- Needed: 120 a year, two for each book press with drawers.
- The part lies over one side of the upper drawer and stops the drawer tipping when it is pulled out.
- Datum: the inner side face of the two legs that hold it, and the height 1.5 mm above the drawer's top.
- Front and rear legs are 264 apart. Each has a housing 10 deep, 12.2 high from the datum height up, reaching 25 outward from the datum face, with inside corners rounded 3.
- The drawer side runs from 1 to 12 inward of the datum face.
- Room: a cross member passes 14 above the datum height; the case's side is 30 outward of the datum face.
- Load: 17 N upward, 52 behind the front leg, with a loaded drawer two thirds out.
- Hidden; indoor air at 35 to 65% humidity.

A plain strip does this job, so it is crosscut from moulded pine with one section from end to end: 45 x 12 mm, its long edges rounded 3 mm to match the routed housings.

Of the 45 mm, 25 sit in the legs and 20 stand inward. That covers the whole drawer side with 8 mm to spare. The 12 mm thickness fills the housing and passes 2 mm under the cross member.

The length is 283 mm, which leaves 0.5 mm at each end so that the strip cannot hold the legs off their other joints. It is glued in.

With 17 N at 52 mm from one leg, the bending moment is about 710 N·mm, and the stress 710/1,080 = 0.7 MPa. Hidden and lightly rubbed, it needs no finish.

The part in FreeCAD (millimetres):

```python
"""Kicker. Lies over a side of the upper drawer, and keeps it from tipping.

The origin is midway between the legs, on the underside at the datum height, and 2.5 mm outward of the datum face.
"""

import FreeCAD as App
import Part
from FreeCAD import Vector

DEPTH = 360
LEG = 48
RAIL_T = 38
SIDE_L = DEPTH - 2 * LEG
END_PLAY = 0.5
MORTISE_R = 3  # the long edges are rounded to match the routed housings
RUNNER_W = 45
RUNNER_IN = LEG - RAIL_T
KICKER_T = 12
thick = KICKER_T

length = SIDE_L + 2 * (RUNNER_IN - END_PLAY)
strip = Part.makeBox(RUNNER_W, length, thick, Vector(-RUNNER_W / 2, -length / 2, 0))
long_edges = [e for e in strip.Edges if abs(e.tangentAt(e.FirstParameter).y) > 0.99]
strip = strip.makeFillet(MORTISE_R, long_edges)

result = strip
Part.show(result)
```
